Lower housing of a clip-on current transformer, tied to the conductor. Datum: centre of its underside; y along the conductor, z up.
- Closing piece: 1.2 thick, flush with the top at z 41; oval trough 32 wide, 13 deep.
- U-shaped core: 45.4 wide, 16 deep, underside z 14, flat to |x| 15.9. Coil: |x| up to 13.9 (16.1 beyond |y| 10.9), |y| up to 14.5, z 3.8 to 25.4.
- Cover legs: |x| 17 to 23.95, |y| up to 10, down to z 37.
- Latch bar, -x end, 24 N: inner face x -25.3, upper edge z 33, opening 7.3 wide; overlap 0.7.
- Hinge pin: 2 mm, 42 N, at x 27.5, z 39.5; 10.4 between the cover's straps.
- Two lead grommets, +y wall: x ±4.5, z 5.5, hole 4.8, wall 1.3.
- Ties 2.5 wide, pulling up 50 N each side.
- Holds liquid resin to z 26.5. Flame class V-0; 100,000 a year.

An open-topped tub suits the resin and lets the core drop in from above. PA6 V0 is injection moulded: it meets the flame class and is tough enough for catch and hooks. The tub is 50 x 34 mm at the top, with the 1.3 mm walls that the grommets need. A rebate leaves a 0.8 mm rim round the closing piece.

Two notched ribs at x ±15 carry the flat of the core, clear of its round corners and of the coil. Ribs on the end walls centre its legs with 0.3 mm of play.

The catch stands out to x -26, so it overlaps the latch bar by 0.7 mm. The hinge knuckle is 10 mm wide, bored 2.2 mm so that the pin turns freely, and a web carries it down to the full wall.

Each hook arm is 6.5 x 2.5 mm; 50 N at 1.4 mm from the wall gives about 10 MPa. Only the pin and lead holes need slides.

CAD program (CadQuery, mm):

```python
"""Base."""

from math import radians, tan
import cadquery as cq

WIDTH, WALL, DRAFT = 50, 1.3, 0.5  # upright faces lean by the draft
SLOPE = tan(radians(DRAFT))
END = WIDTH / 2
BLEND = 0.4  # inside corners
PLAY = 0.2
BASE_D, BASE_H, BASE_R = 34, 41, 3.5
COVER_D = 20
SADDLE_W, SADDLE_Z = 32, 28
HOOK_W, HOOK_H, HOOK_ARM, HOOK_T, HOOK_GAP = 6.5, 4.3, 2.5, 0.9, 2.5  # for a 2.5 cable tie
SKIN, RIM = 1.2, 0.8
SOCKET_Z, SOCKET_IN, THROAT_Z = 36.2, 16.6, 38.5
MOUTH_Y = 1.8  # the flared mouth centres the cover before the latch clicks
MOUTH_X = 0.35
BEVEL_H = 0.7
SLOT_W = 7.5
CATCH_Z = 33
CATCH_OUT, CATCH_LAND, RAMP_W = 1, 1, 0.5
KNUCKLE_R = 2.3
KNUCKLE_W = 10
HINGE_X, HINGE_Z = END + 2.5, 39.5
PIN_D = 2
PIN_L = 18
WEB_Z = 32  # a web carries the base's knuckle down to the full wall under the socket
CORE_W = 45.4
CORE_D = 16
CORE_Z = 14
CORE_PLAY = 0.3  # a side, round the unground faces in cradle and bobbin
CRADLE_X, CRADLE_T, CRADLE_D, CRADLE_TOP, CRADLE_LEAD = 15, 1.2, 20.6, 18, 1.2
GUIDE_TOP, GUIDE_LEAD = 24, 2
LEAD_X = 4.5
LEAD_Z = 5.5
LEAD_HOLE = 4.8


def under(z):
    """The level z, facing down."""
    return cq.Workplane(cq.Plane(origin=(0, 0, z), xDir=(-1, 0, 0), normal=(0, 0, -1)))


def lug(profile, width, widest, y=0):
    """An XZ profile made solid about y, its sides drafted up and down from the height widest."""
    narrow = width / 2 - BASE_H * SLOPE
    side = [(narrow, widest - BASE_H), (width / 2, widest), (narrow, widest + BASE_H)]
    outline = [(y + u, z) for u, z in side] + [(y - u, z) for u, z in side[::-1]]
    drafted = cq.Workplane("YZ").polyline(outline).close().extrude(WIDTH, both=True)
    return profile.extrude(BASE_D, both=True).intersect(drafted)


def base_form(inset=0):
    """The base's outside, or what lies inset within its walls and floor."""
    form = (
        under(BASE_H)
        .sketch()
        .rect(WIDTH - 2 * inset, BASE_D - 2 * inset)
        .vertices()
        .fillet(BASE_R - inset)
        .finalize()
        .extrude(BASE_H - inset, taper=DRAFT)
    )
    if inset:
        form = form.faces("<Z").edges().fillet(BLEND)
    return form


def over_deck(depth=0):
    """All that lies above the saddle and deck, reaching depth into them."""
    saddle = (
        cq.Workplane("XZ", origin=(0, 0, BASE_H))
        .ellipse(SADDLE_W / 2 + depth, BASE_H - SADDLE_Z + depth)
        .extrude(2 * BASE_D, both=True)
    )
    deck = (
        cq.Workplane("XY", origin=(0, 0, BASE_H - depth))
        .rect(WIDTH, 4 * BASE_D)
        .extrude(BASE_H)
    )
    return saddle.union(deck)


def base_room():
    """The inside of the base, with the rebate that the saddle lies in."""
    return base_form(RIM).intersect(over_deck(SKIN)).union(base_form(WALL))


def funnel(grow=0):
    """The section of the sockets, flared at the mouth, from end to end of the base."""
    throat = COVER_D / 2 + PLAY + grow
    side = [(throat - (THROAT_Z - SOCKET_Z) * SLOPE, SOCKET_Z), (throat, THROAT_Z), (throat + MOUTH_Y, BASE_H)]
    outline = side + [(-y, z) for y, z in side[::-1]]
    return cq.Workplane("YZ").polyline(outline).close().extrude(END, both=True)


def sockets(reach=0):
    """The room for the two skirts, in the saddle and in the base's end walls, or reaching further out."""
    end, lean = END - RIM + reach, (BASE_H - SOCKET_Z) * SLOPE
    return (
        cq.Workplane("XZ")
        .polyline([
            (SOCKET_IN, BASE_H),
            (SOCKET_IN + lean, SOCKET_Z),
            (end - lean, SOCKET_Z),
            (end - BEVEL_H * SLOPE, BASE_H - BEVEL_H),
            (end + MOUTH_X, BASE_H),
        ])
        .close()
        .extrude(BASE_D, both=True)
        .mirror("YZ", union=True)
        .intersect(funnel())
    )


def cradle():
    """Two notched ribs carry the flat of the lower yoke; a rib on each end wall centres the legs."""
    face = CORE_W / 2 + CORE_PLAY
    guide = (
        cq.Workplane("XZ")
        .polyline([
            (face - (GUIDE_TOP - WALL) * SLOPE, WALL),
            (END - WALL, WALL),
            (END - WALL, GUIDE_TOP + GUIDE_LEAD),
            (face, GUIDE_TOP),
        ])
        .close()
    )
    cheek = CORE_D / 2 + CORE_PLAY
    side = [(cheek, CORE_Z), (cheek + GUIDE_LEAD * SLOPE, CORE_Z + GUIDE_LEAD), (cheek + CRADLE_LEAD, CRADLE_TOP)]
    notch = (
        cq.Workplane("YZ")
        .polyline(side + [(-y, z) for y, z in side[::-1]])
        .close()
        .extrude(END)
    )
    return (
        cq.Workplane("XY", origin=(CRADLE_X, 0, WALL))
        .rect(CRADLE_T, CRADLE_D)
        .extrude(CRADLE_TOP - WALL, taper=DRAFT)
        .cut(notch)
        .union(lug(guide, CRADLE_T, WALL))
        .mirror("YZ", union=True)
    )


nose = -END - CATCH_OUT
catch = (
    cq.Workplane("XZ")
    .polyline([
        (nose, CATCH_Z),
        (RIM - END, CATCH_Z),
        (RIM - END, BASE_H),
        (nose + RAMP_W, BASE_H),
        (nose, CATCH_Z + CATCH_LAND),
    ])
    .close()
)
knuckle = cq.Workplane("XZ").moveTo(HINGE_X, HINGE_Z).circle(KNUCKLE_R)
web = (
    cq.Workplane("XZ")
    .polyline([(END - RIM, BASE_H), (END - RIM, WEB_Z), (HINGE_X, HINGE_Z - PIN_D), (HINGE_X, BASE_H)])
    .close()
)
hook_gaps = (
    cq.Workplane("XY", origin=(0, 0, SADDLE_Z - HOOK_H))
    .rect(WIDTH, BASE_D + 2 * HOOK_GAP)
    .extrude(HOOK_H - HOOK_ARM, taper=DRAFT)
)
hooks = (
    under(SADDLE_Z + HOOK_T)
    .rect(HOOK_W, BASE_D + 2 * (HOOK_GAP + HOOK_T))
    .extrude(HOOK_H + HOOK_T, taper=DRAFT)
    .cut(hook_gaps)
)
pin_hole = (
    cq.Workplane("XZ")
    .moveTo(HINGE_X, HINGE_Z)
    .circle((PIN_D + PLAY) / 2)
    .extrude(PIN_L, both=True)
)
lead_holes = (
    cq.Workplane("XZ")
    .pushPoints([(-LEAD_X, LEAD_Z), (LEAD_X, LEAD_Z)])
    .circle(LEAD_HOLE / 2)
    .extrude(-BASE_D)
)
base = (
    base_form()
    .union(hooks)
    .cut(over_deck())
    .union(lug(catch, SLOT_W - 4 * PLAY, BASE_H))
    .union(lug(knuckle, KNUCKLE_W, BASE_H))
    .union(lug(web, KNUCKLE_W, BASE_H))
    .cut(base_room())
    .cut(sockets())
    .union(cradle())
    .cut(pin_hole)
    .cut(lead_holes)
)

result = base
```
